A garden wagon's long drop side is a framed mesh panel, 965 mm long and 220 mm high over its frame; this member forms its top edge and, turned over, its bottom edge. At both ends it meets an upright post of its own section, flush at the corner, and two more uprights join it 159 mm either side of its middle. Mesh with 1 mm strands is welded to its inner face, and as the bottom edge it also carries welded hinge leaves around 273 mm either side of the middle. The frame may be at most 15 mm thick. With the side latched at its top corners, the member takes 100 N pushed outward at mid-length. It stays out in the rain. The yearly need is 120,000.

Stock square tube suits this best: it has flat faces for mesh and hinges, and needs only a saw. I choose 13 x 13 x 1 in S235. The 1 mm wall is about the least that I would MIG weld.

The push at mid-length gives 100 N x 952 mm / 4 = 24 N·m. With its rounded corners, the tube's section modulus is 168 mm³, so the stress is about 142 MPa against a yield of 235.

Both ends are mitred at 45 degrees, 965 mm over the long side and 939 mm over the short. The mitres close the tube's ends against rain without caps, and the same piece serves as top and bottom rail. It is powder coated with the welded panel.

The part in FreeCAD (millimetres):

```python
"""Side rail, drawn the way up that it has as the bottom edge, with its long side at -z."""

from math import radians, tan

import FreeCAD as App
import Part
from FreeCAD import Vector

BED_L = 965
TUBE, TUBE_R = 13, 1.5
TUBE_T = 1
SIDE_POST = (BED_L - TUBE) / 2

# length on the centre line, and the cuts at both ends, which shorten the +z side
length, start, end = 2 * SIDE_POST, 45, 45


def rounded_bar(bar_length, size, radius):
    bar = Part.makeBox(bar_length, size, size, Vector(-bar_length / 2, -size / 2, -size / 2))
    long_edges = [e for e in bar.Edges if e.BoundBox.XLength > bar_length / 2]
    return bar.makeFillet(radius, long_edges)


bore = TUBE - 2 * TUBE_T
outer = rounded_bar(length + 2 * TUBE, TUBE, TUBE_R)
inner = rounded_bar(length + 2 * TUBE, bore, TUBE_R - TUBE_T)

start_run, end_run = TUBE * tan(radians(start)), TUBE * tan(radians(end))
profile = Part.makePolygon([
    Vector(-length / 2 - start_run, -TUBE, -TUBE),
    Vector(length / 2 + end_run, -TUBE, -TUBE),
    Vector(length / 2 - end_run, -TUBE, TUBE),
    Vector(-length / 2 + start_run, -TUBE, TUBE),
    Vector(-length / 2 - start_run, -TUBE, -TUBE),
])
mitres = Part.Face(profile).extrude(Vector(0, 2 * TUBE, 0))

result = outer.cut(inner).common(mitres)
Part.show(result)
```
